Charging current of 1.5 A at 12.6 V enters a sealed pool robot through two contacts, 8 mm apart, which pass through a 3.5 mm plastic wall with up to 3 m of water outside. From the wall's wet face, at the bottom of a recess 8 mm deep, a plug for 2.5 mm round pins stops 1 mm short and needs 5 mm of contact, and nothing may stand out of the recess; from the dry face, 3 mm are covered by sealing compound, and beyond that a push-on terminal grips the same diameter over 4.5 mm. The plug goes on and off for years, often wet, and 100,000 contacts are needed a year.

Plug and terminal both want 2.5 mm, so one straight wire does for the whole pin. It stands 6.4 mm out of the wet face, which gives the plug 5.4 mm of contact and keeps the tip 1.5 mm inside the recess. On the dry side it stands out 8 mm: 3 mm in the compound and 5 mm for the terminal.

Pushing a plug on and off would work a plain pin loose and open a leak. So a collar of 4.5 mm, 1.2 mm thick, sits in the middle of the wall with 1.15 mm of plastic on each side. It takes the push and pull and makes the way for water longer.

Brass conducts well and heads easily. The collar needs 3.9 mm of wire, 1.6 diameters, which one blow can upset without buckling, and no metal is cut away. Nickel and gold keep the contact clean in chlorinated water. Both tips are chamfered to lead the sockets on.

The model, in CadQuery:

```python
"""Charge pin."""

import cadquery as cq

CONTACT_D, CONTACT_WET, CONTACT_DRY, UPSET_D, UPSET_H = 2.5, 8.2, 9.8, 4.5, 1.2  # lengths from the collar, which is moulded into the wall's middle

CONTACT_TIP = 0.4


def contact():
    """A pin with a collar, which is its origin; its dry end points up."""
    return (
        cq.Workplane("XY", origin=(0, 0, -CONTACT_WET))
        .circle(CONTACT_D / 2)
        .extrude(CONTACT_WET + CONTACT_DRY)
        .faces("<Z or >Z")
        .chamfer(CONTACT_TIP)
        .union(cq.Workplane("XY").circle(UPSET_D / 2).extrude(UPSET_H / 2, both=True))
    )


result = contact()
```
